- Carries a motor controller board on the steel wall of a closed box and leads its heat into that wall.
- Datum: the board's centre on the wall's face; u across, v up.
- Board: 280 x 92 mm, its underside 6 mm off the wall. M3 fixings at u -135, -20, 62 and 135, v ±41.
- Heat comes through three soft pads, 50 x 26 mm and 4.5 mm thick when free, at u -104, -52 and 104, v -16. They should be squeezed by about a tenth.
- Long plug pins stick out below the board at u -104, -52, 1, 39 and 104, v -36; they must touch no metal.
- M5 screws come through the wall from outside at u ±148.5, v -9.
- Engine vibration; 600 a year.

Pads of 4.5 mm squeezed by a tenth want a gap of about 4 mm. The board stands 6 mm off the wall, so the tray is 2 mm thick and lies flat against it. I take 5052 aluminium, which spreads heat far better than steel, and leave it bare, so that it adds no paint of its own to the heat's path.

The laser cuts it in one go, with no bends. The plate is 286 x 94 mm, just larger than the board. At each side a rounded ear, 22 mm wide, reaches past the board to a 6.4 mm hole for a pressed-in M5 nut, so the screws can be driven from outside with the board already mounted.

Eight 4.2 mm holes take pressed-in standoffs. Under each power plug a 28 x 14 mm window keeps the tray away from the pins; the windows end where the pads begin, so the pads keep their full contact.

The model, in OpenSCAD:

```openscad
// Board tray.

$fn = 96;

SIDES = [-1, 1];
CLINCH_5 = [6.4, 8.7, 2];  // shank, body, height
TRAY_T = 2;
TRAY_SCREW_SPAN = 297;
TRAY_SCREW_DOWN = 9;
BOARD_W = 280;
BOARD_H = 92;
STANDOFF_D = 4.2;
BOARD_HOLES = [for (u = [-135, -20, 62, 135], v = [-41, 41]) [u, v]];
POWER_V = -36;
TRAY_WINDOW = [28, 14];
BRIDGES = [-104, -52, 104];  // lift, left motor, right motor
TERMINALS = [1, 39];  // minus, plus
TRAY_SCREWS = [for (s = SIDES) [s * TRAY_SCREW_SPAN / 2, -TRAY_SCREW_DOWN]];

module rounded_rectangle(size, r) {
    offset(r = r)
        square([size[0] - 2 * r, size[1] - 2 * r], center = true);
}

module tray() {
    linear_extrude(height = TRAY_T)
        difference() {
            union() {
                rounded_rectangle([BOARD_W + 6, BOARD_H + 2], 4);
                hull()
                    for (p = TRAY_SCREWS)
                        translate(p) circle(d = 22);
            }
            for (p = TRAY_SCREWS)
                translate(p) circle(d = CLINCH_5[0]);
            for (p = BOARD_HOLES)
                translate(p) circle(d = STANDOFF_D);
            for (u = concat(BRIDGES, TERMINALS))  // clear of the power plugs' long pins
                translate([u, POWER_V]) rounded_rectangle(TRAY_WINDOW, 3);
        }
}

tray();
```
